- Closes the seat of a pop safety valve and is thrown open by the steam. Heights are from the seat plane.
- Seat: lapped land, 17.2 to 18.8 mm diameter. A ring of 25 mm diameter stands 0.2 mm below it; leaking steam must be caught above that ring and then turned downward.
- Guide: 30 mm bore, from 4 mm up.
- Body shoulder at 40 mm, 27 mm bore: it must stop the disc after 5 mm of lift.
- Spindle tip: ball nose of 4 mm radius, lowest point at 4.7 mm; M10×1 male thread up to 13.2 mm; then a 7 mm neck and, from 20.7 mm, a 12 mm collar. It pushes with 219 to 345 N, must let the disc rock, and must also pull it up, at worst with 1,000 N.
- A 25 mm spring washer rides on the collar, underside at 33.4 mm.
- Steam, about 180 °C; 8,000 a year.

Turned from C360 brass bar, with the face lapped afterwards. The diameter is 29.8 mm, for 0.2 mm of play. The height is 35 mm, so the rim meets the shoulder after exactly 5 mm.

The flat face runs out to 26 mm. A lip 1.2 mm deep surrounds it and traps the first steam over the ring, then turns the jet down. The centre is hollowed 0.5 mm, so only the useful ring of the face is lapped.

The spindle's nose bears in a drilled cone whose point is 4 mm above the face. Pushing so low lets the disc settle flat. For the pull, the pocket has a short M10×1 thread above an 11 mm recess. The tip is screwed right through it and hangs loose in the recess with about 0.3 mm of end play.

The 14 mm mouth clears the collar, and a 26.5 mm cup at the top clears the spring washer. Two shallow grooves run round the outside.

CAD program (CadQuery, mm):

```python
"""Disc. Its lip and the lower ring shut in the huddling chamber, which pops it; the lip then turns the jet down, which carries it to full lift.
The spindle's tip is screwed right through the pocket's thread, and then lies loose but captive in the recess."""

from math import radians, tan
import cadquery as cq

TIP_THREAD = (10, 1)
POINT = tan(radians(31))  # height over radius of a 118 degree drill's point
SEAT_Z = 64
STOP_Z = 104
GUIDE_BORE = 30
LIFT = 5
DISC_PLAY, DISC_GROOVES, DISC_GROOVE_W, CUP_D, CUP_FLOOR = 0.2, (9, 20), 4, 26.5, 27
HUDDLE_D, LIP_H, LIP_W, HOLLOW_D, HOLLOW_H = 26, 1.2, 0.5, 14, 0.5  # the disc's face and the lip round it
POCKET_FLOOR, RECESS, RECESS_D, CATCH_L, MOUTH_D = 4, (7.5, 13.5), 11, 5, 14
DISC_H = STOP_Z - LIFT - SEAT_Z
DISC_D = GUIDE_BORE - DISC_PLAY
DISC = [(DISC_D / 2 - 0.4, DISC_H), (DISC_D / 2, DISC_H - 0.4), (DISC_D / 2, -LIP_H)]
DISC_FACE = [(DISC_D / 2 - LIP_W, -LIP_H), (HUDDLE_D / 2, 0), (HOLLOW_D / 2, 0)]
DISC_CUP = [(CUP_D / 2, DISC_H), (CUP_D / 2, CUP_FLOOR), (MOUTH_D / 2, CUP_FLOOR), (MOUTH_D / 2, RECESS[1] + CATCH_L)]


def turned(points):
    """The solid turned about Z from a closed half section of (radius, z) points."""
    return cq.Workplane("XZ").polyline(points).close().revolve(360, (0, 0, 0), (0, 1, 0))


def groove(d, z0, z1, depth):
    return cq.Workplane("XY", origin=(0, 0, z0)).circle(d / 2 + depth).circle(d / 2).extrude(z1 - z0)


drill = (TIP_THREAD[0] - TIP_THREAD[1]) / 2
disc = turned([(0, DISC_H), *DISC, (0, -LIP_H)])
disc = disc.cut(turned([(0, -LIP_H), *DISC_FACE, (HOLLOW_D / 2, HOLLOW_H), (0, HOLLOW_H)]))
for z in DISC_GROOVES:
    disc = disc.cut(groove(DISC_D - 1.5, z, z + DISC_GROOVE_W, 1))
disc = disc.cut(turned([(0, POCKET_FLOOR), (drill, POCKET_FLOOR + drill * POINT), (drill, RECESS[0]), (RECESS_D / 2, RECESS[0]), (RECESS_D / 2, RECESS[1]),
                        (TIP_THREAD[0] / 2, RECESS[1]), (TIP_THREAD[0] / 2, RECESS[1] + CATCH_L), *DISC_CUP[::-1], (0, DISC_H)]))

result = disc
```
